- Leads shielding gas round the contact tip of a robot's welding torch. It is a wear part that the welder changes by hand.
- Datum: the shoulder of the nozzle seat; distances run towards the weld.
- Seat: 19.5 mm in outside diameter, with a male thread M16 × 1 from 2 to 10.
- Contact tip: 8 mm in diameter, ends at 26. It should lie slightly inside the nozzle.
- Gas: argon mix, about 15 litres a minute, in a calm stream.
- Sits within a few centimetres of the arc; spatter lands on it and has to come off again.
- 200 a year with new robots, and spares beyond that.

Heat decides the material. Copper carries it back to the seat through the thread and the shoulder, where brass would run hotter. I turn the nozzle from thick copper tube, which wastes less than bar, and nickel plate it so that spatter knocks off.

It is 28 mm long, which puts its mouth 2 mm beyond the contact tip. The outside is 19.5 mm, flush with the seat, so spatter finds no step.

The bore is 15 mm and leaves 3.5 mm all round the tip. The gas passes π/4×(15² − 8²) = 126 mm², so 15 litres a minute leaves at about 2 m/s.

The M16 × 1 thread runs 12 mm deep, 2 mm past the end of the seat's thread, so the nozzle always tightens on its shoulder. The wall is 2.25 mm at the mouth and 1.75 mm over the thread.

The model, in CadQuery:

```python
"""Gas nozzle. z runs towards the weld, and the shoulder of the nozzle seat is at z = 50."""

import cadquery as cq

COLLAR_L, NOZZLE_SEAT_L, NOZZLE_L, NOZZLE_D = 14, 36, 28, 19.5

NOZZLE_THREAD = 16
NOZZLE_AT = COLLAR_L + NOZZLE_SEAT_L
SEAT_END = NOZZLE_AT + 10

seat = cq.Workplane("XY", origin=(0, 0, NOZZLE_AT))
thread_bore = seat.circle(NOZZLE_THREAD / 2).extrude(SEAT_END + 2 - NOZZLE_AT)

result = (
    seat.circle(NOZZLE_D / 2)
    .circle((NOZZLE_THREAD - 1) / 2)
    .extrude(NOZZLE_L)
    .cut(thread_bore)
    .faces("<Z or >Z")
    .edges()
    .chamfer(0.3)  # lead-in chamfers
)
```
